One of two posts on a kitchen machine's worktop, this one carries the right end of a tilting 40 kg head and the wheel that latches it, in steam and spray; 1,000 are needed a year, and a left post with the same bearing and foot positions is wanted too. From the worktop and the post's outer face, the tilt axis is 327 mm high; a bush of 36 mm diameter and 16 mm length enters from the inside, its flange seated 34 mm in, round a 30 mm journal that runs on through the outer face to the tilting lever, and the foot may reach 59 mm in, with M10 bolts from below 80 mm and 8 mm dowels 98 mm to each side of the axis, all 16 mm in. On the outer face the wheel needs M6 threads at radius 26 (141, 204 and 267 degrees, from the cook's side upward) and 6 mm pins at radius 22 (24 and 236 degrees), which bring in 61 N m, a spray clip needs an M4 thread 37 mm behind the axis and 203 high, and someone may push sideways at the axis with 200 N.

A sand casting in A356 gives plate, foot and bearing boss in one piece without welds, and the same pattern can serve the left post.

The plate is 25 mm thick, 224 mm wide at the sole and 128 at the top. A sideways 200 N at 327 mm gives 65 N m, under 3 MPa at the sole, so strength doesn't set the thickness. The M10 holes do: 16 mm in from the face, they keep 4 mm of metal on the inner side. The foot is 57 mm wide and 15 high. A sideways push outward tips it about its outer edge and loads each bolt with 65 / 0.016 / 2 = 2 kN, which threads 22 mm deep carry easily.

A 62 mm boss brings the bush seat out to 34 mm. The seat stops 18 mm short of the outer face, so the 10 mm deep pin holes, which lie only 1 mm outside its radius, end 8 mm before it. Walls have 1.5 degrees of draft, and the rims are rounded to 3 mm. Sole and seat are milled, and threads and pin holes drilled in a jig; the dowel holes are then reamed to 8 H7, so that the dowels press in.

The model, in build123d:

```python
"""Upright right. The sole is y = 0, the outer face z = 0 and the tilt axis at x = 0; y points up, z inward and x toward the cook."""

import math
from functools import cache
from build123d import *

PLATE = 3
PITCH = {3: 0.5, 4: 0.7, 5: 0.8, 6: 1, 8: 1.25, 10: 1.5, 12: 1.75}
TOP_Z = 800
PIVOT_Y, PIVOT_Z, TILT = 489, 1127, 26
PIVOT_H = PIVOT_Z - TOP_Z
UPRIGHT_H, UPRIGHT_BASE, UPRIGHT_TOP, UPRIGHT_R, UPRIGHT_T = 386, 224, 128, 50, 25
FOOT_W, FOOT_H, FOOT_FILLET, TOE_R, DRAFT = 57, 15, 15, 6, 1.5
EDGE_R, PARTING_Z, FOOT_LINE, FOOT_LINE_DEEP = 3, 4, 30, 1      # round edges, and the line over the foot
BOSS_D, BOSS_Z, INDEX_THREAD, SIDE_THREAD = 62, 34, 11, 9
BOLT_Y, BOLT_IN, BOLT_DEEP = 80, 16, 22                         # M10 from below
DOWEL = (8, 20)
DOWEL_Y = 98
DOWEL_DEEP = 12
BUSH_D = 36
BUSH_L = 16
LEVER_LEAD = 10
INDEX_HOLE = 31
INDEX_SCREW_R, INDEX_SCREW_ANGLES = 26, (105, 168, 231)         # from the lever, which stands 36 degrees up from the cook's side
INDEX_PIN, INDEX_PIN_R, INDEX_PIN_ANGLES, INDEX_PIN_DEEP = (6, 24), 22, (-12, 200), 10      # spring pins take the torque
GUN_Z = 1003
CLIP_Y = 526
ABOVE, BELOW = (Align.CENTER, Align.CENTER, Align.MIN), (Align.CENTER, Align.CENTER, Align.MAX)


def polar(r, degrees, about=(0, 0)):
    return about[0] + r * math.cos(math.radians(degrees)), about[1] + r * math.sin(math.radians(degrees))


def outline(points):
    return Face(Wire.make_polygon(points))


def holes(plane, points, d, deep=None):
    """Holes at the points of a plane: through a sheet that lies on it, or so deep behind it."""
    with Locations(*[plane.location * Pos(*q) for q in points]):
        if deep:
            Cylinder(d / 2, deep, align=BELOW, mode=Mode.SUBTRACT)
        else:
            Cylinder(d / 2, 2 * PLATE, mode=Mode.SUBTRACT)


def tapped(plane, points, d, deep):
    """Blind threads behind a plane: the thread, then the tap drill's run-out and point."""
    core, run_out = (d - PITCH[d]) / 2, deep + 3 * PITCH[d]
    for q in points:
        place = plane.location * Pos(*q)
        section = outline([(0, 0), (d / 2, 0), (d / 2, -deep), (core, -deep), (core, -run_out), (0, -run_out - 0.6 * core)])
        revolve(place * (Plane.XZ * section), Axis.Z.located(place), mode=Mode.SUBTRACT)


def across(x):
    """The plane at x whose sketch axes are the part's y and z."""
    return Plane.YZ.offset(x)


UPRIGHT_LEAN, DRAFT_SLOPE = (UPRIGHT_BASE - UPRIGHT_TOP) / 2 / UPRIGHT_H, math.tan(math.radians(DRAFT))


def upright_outline(z, below=10):
    """The section at z; it is widest in the parting."""
    inset = abs(z - PARTING_Z) * DRAFT_SLOPE
    base, top, high = UPRIGHT_BASE / 2 + UPRIGHT_LEAN * below - inset, UPRIGHT_TOP / 2 - inset, UPRIGHT_H - inset
    shape = outline([(-base, -below), (base, -below), (top, high), (-top, high)])
    return Pos(0, 0, z) * shape.fillet_2d(UPRIGHT_R - inset, shape.vertices().group_by(Axis.Y)[-1])


def foot_line(side, z):
    """The section at z of the groove that crosses the upright's edge over the foot."""
    root = UPRIGHT_BASE / 2 - UPRIGHT_LEAN * FOOT_LINE - (z - PARTING_Z) * DRAFT_SLOPE - FOOT_LINE_DEEP
    return outline([(side * root, FOOT_LINE, z), (side * (root + 3), FOOT_LINE - 3, z), (side * (root + 3), FOOT_LINE + 3, z)])


@cache
def upright_casting(stock=0):
    """The casting that both uprights are cut from; stock stands on the sole and the boss."""
    with BuildPart() as casting:
        loft([upright_outline(z) for z in (0, PARTING_Z, FOOT_W)], ruled=True)
        with BuildSketch(across(0)) as section:
            sole = [(-stock * 1.5, PARTING_Z), (-stock * 1.4, 0)] if stock else [(0, 0)]
            Polygon(*sole, (UPRIGHT_H + 1, 0), (UPRIGHT_H + 1, UPRIGHT_T), (FOOT_H + 1, UPRIGHT_T), (FOOT_H, FOOT_W), (-stock * 0.8, FOOT_W), align=None)
            fillet(section.vertices().sort_by_distance((FOOT_H, UPRIGHT_T))[0], FOOT_FILLET)
            fillet(section.vertices().sort_by_distance((FOOT_H, FOOT_W))[0], TOE_R)
        extrude(amount=UPRIGHT_BASE, both=True, mode=Mode.INTERSECT)
        rims = [edge for face in casting.faces() if abs(face.normal_at().Z) > 0.3 for edge in face.edges() if abs(edge.center().X) > 1 or edge.center().Y > PIVOT_H]
        fillet(rims, EDGE_R)
        for side in (-1, 1):
            loft([foot_line(side, z) for z in (0, FOOT_W)], mode=Mode.SUBTRACT)
        with Locations((0, PIVOT_H, UPRIGHT_T)):
            Cone(BOSS_D / 2, BOSS_D / 2 - (BOSS_Z - UPRIGHT_T + stock) / 10, BOSS_Z - UPRIGHT_T + stock, align=ABOVE)
        fillet(casting.edges().filter_by(GeomType.CIRCLE).filter_by(lambda e: abs(e.radius - BOSS_D / 2) < 0.01), 3)
    return casting.part


OUTSIDE, SOLE = Plane.XY.reverse(), Plane((0, 0, 0), (1, 0, 0), (0, -1, 0))
INDEX_SCREWS = [polar(INDEX_SCREW_R, TILT + LEVER_LEAD + a, (0, PIVOT_H)) for a in INDEX_SCREW_ANGLES]
INDEX_PINS = [polar(INDEX_PIN_R, TILT + LEVER_LEAD + a, (0, PIVOT_H)) for a in INDEX_PIN_ANGLES]
CLIP_SCREW = (PIVOT_Y - CLIP_Y, GUN_Z - TOP_Z)


def bush_seat():
    with Locations((0, PIVOT_H, BOSS_Z)):
        Cylinder(INDEX_HOLE / 2, BOSS_Z, align=BELOW, mode=Mode.SUBTRACT)
        Cylinder(BUSH_D / 2, BUSH_L, align=BELOW, mode=Mode.SUBTRACT)
        Cone(BUSH_D / 2, BUSH_D / 2 + 0.5, 0.5, align=BELOW, mode=Mode.SUBTRACT)
    tapped(SOLE, [(s * BOLT_Y, BOLT_IN) for s in (-1, 1)], 10, BOLT_DEEP)
    holes(SOLE, [(s * DOWEL_Y, BOLT_IN) for s in (-1, 1)], DOWEL[0], DOWEL_DEEP + 2)


with BuildPart() as upright:
    add(upright_casting())
    bush_seat()
    tapped(OUTSIDE, [(x, -y) for x, y in INDEX_SCREWS], 6, INDEX_THREAD)
    holes(OUTSIDE, [(x, -y) for x, y in INDEX_PINS], INDEX_PIN[0], INDEX_PIN_DEEP)
    tapped(OUTSIDE, [(CLIP_SCREW[0], -CLIP_SCREW[1])], 4, SIDE_THREAD)

result = upright.part
```
